An automatic tool change needs its tools in exact places. This rack rides on the right edge of a mill's moving bed and holds them; 450 a year.

Datum: the middle of a strip 26 mm wide and 240 mm long on the bed plate, z up from the plate. The spoilboard is at x = −13; a fixed duct passes 3 mm beyond x = 13.
- Six tool inserts, 15.94 mm in diameter and 28 mm long under a 24 mm flange, at y −107, −77, −47, −17, 13 and 43. Flanges seat at z = 51.
- A length setter, 15.94 x 20 mm, at y 73, top at z = 51.
- A probe dock, shaped like the inserts, at y 103, seated at z = 38.
- Leads for the last two come up from a groove in the plate.
- M4 screws come up through the plate at x 0, y −92, −2 and 58, and enter by 10 mm.

Each insert must be replaceable. Tools pull upward with about 6 N.

With only 6 N on each insert, position is what counts. All eight seats are therefore bored in one piece of 6061 bar, milled from above in one clamping.

The block fills the strip, 26 x 240 mm, and is 51 mm high, with a step down to 38 mm at the rear for the probe dock. Bores are 16 mm with a 0.5 mm lead-in. Those for inserts and dock are 29 mm deep, 1 mm more than the inserts, so that the flange seats and not the foot. Under setter and dock a 13 mm hole runs on to the plate for the leads.

An M3 set screw in the right side, 10 mm below each seat, holds each insert and lets it be changed. The M4 threads from below lie in the 14 mm webs between bores. The screws don't place the block: in the plate's 4.5 mm holes it can shift by 0.25 mm each way. Once they are tight, the first and the last bore must therefore be measured on the machine, and the controller given all eight places from them, before the first tool change.

The model, in FreeCAD:

```python
"""Tool rack."""

import math
import FreeCAD as App
import Part
from FreeCAD import Vector

LEFT, UP, DOWN = Vector(-1, 0, 0), Vector(0, 0, 1), Vector(0, 0, -1)
PITCH = {3: 0.5, 4: 0.7, 5: 0.8, 6: 1}
TAP_DRILL = {3: 2.5, 4: 3.3, 5: 4.2, 6: 5}
LEAD_IN = 0.5                      # chamfer at seats and shaft ends
BED_LEFT, BED_FRONT, BED_Z, BED_T = -171, -238, 92, 10
BOARD_W = 360
BOARD_D = 240
BED_TOP, BED_Y = BED_Z + BED_T, BED_FRONT + BOARD_D / 2
RACK_W, RACK_TOP, RACK_STEP, RACK_LOW, RACK_PITCH = 26, 153, -31, 140, 30
RACK_X = BED_LEFT + BOARD_W + RACK_W / 2
*POCKETS, SETTER = [(RACK_X, -225 + RACK_PITCH * i, RACK_TOP) for i in range(7)]
PROBE = (RACK_X, SETTER[1] + RACK_PITCH, RACK_LOW)   # the wireless probe's dock
POCKET_D = 16
POCKET_L = 28
SETTER_D = 16
SETTER_L = 20


def block(x, y, z):
    """A box between two values on each axis; a single number is a width about zero."""
    spans = [v if isinstance(v, tuple) else (-v / 2, v / 2) for v in (x, y, z)]
    return Part.makeBox(*(b - a for a, b in spans), Vector(*(a for a, b in spans)))


def rounds(points, d, length, way=UP):
    """Cylinders that start at the points and run along the way."""
    return [Part.makeCylinder(d / 2, length, p, way) for p in points]


def holes(part, points, d, depth, way=DOWN, lead_in=0):
    tools = rounds(points, d, depth, way)
    if lead_in:
        tools += [Part.makeCone(d / 2 + lead_in, d / 2, lead_in, p, way) for p in points]
    for tool in tools:
        part = part.cut(tool)
    return part


RACK = Vector(RACK_X, BED_Y, BED_TOP)
RACK_SCREWS = [(RACK_X, POCKETS[k][1] + RACK_PITCH / 2, BED_TOP) for k in (0, 3, 5)]   # cap screws M4x16
POCKET_SCREWS = [(x + RACK_W / 2, y, z - 10) for x, y, z in [*POCKETS, SETTER, PROBE]]   # set screws M3x4


def here(points):
    return [Vector(*p) - RACK for p in points]


part = block(RACK_W, BOARD_D, (0, RACK_TOP - BED_TOP))
part = part.cut(block(RACK_W, (RACK_STEP - BED_Y, BOARD_D / 2), (RACK_LOW - BED_TOP, RACK_TOP - BED_TOP)))
part = holes(part, here([*POCKETS, PROBE]), POCKET_D, POCKET_L + 1, lead_in=LEAD_IN)
part = holes(part, here([SETTER]), SETTER_D, SETTER_L, lead_in=LEAD_IN)
part = holes(part, here([SETTER]), 13, RACK_TOP - BED_TOP)        # for the leads
part = holes(part, here([PROBE]), 13, RACK_LOW - BED_TOP)

taken = 16 - (BED_T - 4.3)
thread = math.ceil(taken + 1.5 * PITCH[4])
part = holes(part, here(RACK_SCREWS), 4, thread, UP)
part = holes(part, here(RACK_SCREWS), TAP_DRILL[4], thread + math.ceil(3 * PITCH[4]), UP)
part = holes(part, here(POCKET_SCREWS), 3, 6, LEFT)

result = part.removeSplitter()
Part.show(result)
```
